At the front of a small robot, this bracket holds a photodiode looking forward and a sensor board beside it. The origin is on the chassis underside over the wheel axle, with x forward and y left. M3 screws come down through the chassis at (32, -32), (32, 32) and (32, 48), and the chassis ends at x = 38. The board hangs from the last two screws on 2 mm spacers below this bracket, and covers x = 19 to 45 and y = 13 to 56. The photodiode is 5 mm in diameter with a 5.8 mm flange; its axis lies at y = -9, 8.5 mm below the chassis. A bump sends 30 N rearward through the board's two screws. The run is 3,000 a year.

One strip of 1.5 mm aluminium with a single bend does both jobs. It has only four holes, so it is laser cut without a tool, bent and powder coated.

The flat part lies under the chassis and takes all three screws in 3.4 mm holes. It runs from y = -48 to 53. Clamped flat against the chassis, it passes the bump on there.

In front, a flange drops 14.5 mm, its back face 1.5 mm ahead of the chassis edge. A 5.4 mm hole takes the photodiode from behind, its flange stopping against the metal, where it is glued. The hole keeps 3.3 mm of metal below it and stays clear of the bend.

The flange ends at y = 12, 1 mm short of the sensor board. Beyond that the strip narrows to a plain tongue above the board.

The part in CadQuery (millimetres):

```python
"""Sensor bar."""

import cadquery as cq

GRID = 8
SHEET = 1.5
BEND_R = 1.5
M3_HOLE = 3.4
TYRE_D = 75
AXLE_Z = TYRE_D / 2
CHASSIS_Z = AXLE_Z + 20  # its top, above the floor
UNDER_Z = CHASSIS_Z - SHEET
FRONT_X = 4 * GRID
FRONT_SCREW_Y, SENSOR_SCREW_Y = 4 * GRID, 6 * GRID
BOARD_T = 1.6
BAR_REAR, BAR_FRONT, BAR_TONGUE_X, BAR_H = 27, 41, 37, 14.5
BAR_RIGHT, BAR_FLANGE_END, BAR_LEFT, BAR_R = -48, 12, 53, 2
SENSOR_SPACER_H = 2
SENSOR_Z = UNDER_Z - SHEET - SENSOR_SPACER_H  # the sensor board's upper face, which carries the circuit
SENSOR_UNDER = SENSOR_Z - BOARD_T
EYE_HOLE = 5.4
EYE_DROP = 3.4  # the photodiode's axis below the sensor board's underside
EYE_Z = SENSOR_UNDER - EYE_DROP
RECEIVER_Y = -9

MID_Y = (BAR_LEFT + BAR_RIGHT) / 2

bar = (
    cq.Workplane("XZ", origin=(0, BAR_LEFT, 0))
    .polyline([
        (BAR_REAR, 0),
        (BAR_REAR, -SHEET),
        (BAR_FRONT - SHEET, -SHEET),
        (BAR_FRONT - SHEET, -BAR_H),
        (BAR_FRONT, -BAR_H),
        (BAR_FRONT, 0),
    ])
    .close()
    .extrude(BAR_LEFT - BAR_RIGHT)
    .edges(cq.selectors.NearestToPointSelector((BAR_FRONT - SHEET, MID_Y, -SHEET)))
    .fillet(BEND_R)
    .edges(cq.selectors.NearestToPointSelector((BAR_FRONT, MID_Y, 0)))
    .fillet(BEND_R + SHEET)
)

# the flange stops short of the sensor board
bar = bar.cut(
    cq.Workplane("XY")
    .box(BAR_H, BAR_LEFT, 3 * BAR_H, centered=(False, False, True))
    .translate((BAR_TONGUE_X, BAR_FLANGE_END, 0))
)

bar = bar.edges("|Z and (<X or >Y)").fillet(BAR_R)
bar = bar.edges("|X and <Z").fillet(BAR_R)

bar = (
    bar.faces(">Z")
    .workplane(origin=(0, 0, 0))
    .pushPoints([(FRONT_X, y) for y in (-FRONT_SCREW_Y, FRONT_SCREW_Y, SENSOR_SCREW_Y)])
    .hole(M3_HOLE)
)
bar = (
    bar.faces(">X")
    .workplane(origin=(BAR_FRONT, RECEIVER_Y, EYE_Z - UNDER_Z))
    .hole(EYE_HOLE, SHEET)
)

result = bar
```
